- Closes the service opening to the fuses of an outdoor robot; 200 a year.
- Opening: 220 × 110 mm with 10 mm corners, in an upright steel bulkhead. All positions are from its centre.
- Eight M4 threads surround it, at x = 0 and ±118 with y = ±63, and at x = ±118 with y = 0.
- A foam gasket lies between. Round spacers of 8 mm at the screws hold the gap at 2 mm. The foam pushes back with about 0.05 MPa.
- The piece must pass through an outer door frame with a clear opening of 260 × 146 mm.
- Cable sockets 16 mm across stand beside it at x = ±138.
- Spray can reach it when the outer door leaks.

What matters here is an even squeeze on the foam between screws up to 118 mm apart. A flat plate of S235 does it, cut by laser and painted.

It measures 252 × 142 mm, which laps the opening by 16 mm all round and centres the screws on that lap. It still passes the 260 × 146 door frame, with 4 and 2 mm to spare on each side, and clears the sockets.

Thickness comes from the foam. A 16 mm rim pressed with 0.05 MPa carries 0.8 N/mm. Held at both screws, a 3 mm rim bows about 0.05 mm. Sheet of 1 mm is 27 times softer, and would give way until most of the foam's 1 mm of squeeze was gone. The eight holes are 4.5 mm, plain clearance for M4.

The part in CadQuery (millimetres):

```python
"""Rear cover."""

import cadquery as cq

CLEAR = {2: 2.4, 3: 3.4, 4: 4.5, 5: 5.5, 6: 6.6, 8: 9}  # ISO 273 medium


def border(x, y, across, along):
    """Points round a rectangle, so many to a side."""
    return [(x * (2 * i / (across - 1) - 1), y * (2 * j / (along - 1) - 1)) for j in range(along) for i in range(across) if i in (0, across - 1) or j in (0, along - 1)]


REAR_HATCH, REAR_RIM, REAR_COVER_T = (220, 110), 16, 3  # fuses, contactor and rear drivers are reached through it
REAR_COVER = [size + 2 * REAR_RIM for size in REAR_HATCH]
REAR_SCREWS = border(*[(size + REAR_RIM) / 2 for size in REAR_HATCH], 3, 3)

result = (
    cq.Workplane("XY")
    .rect(*REAR_COVER)
    .extrude(REAR_COVER_T)
    .edges("|Z")
    .fillet(8)
    .faces(">Z")
    .workplane(origin=(0, 0, REAR_COVER_T))
    .pushPoints(REAR_SCREWS)
    .hole(CLEAR[4])
)
```
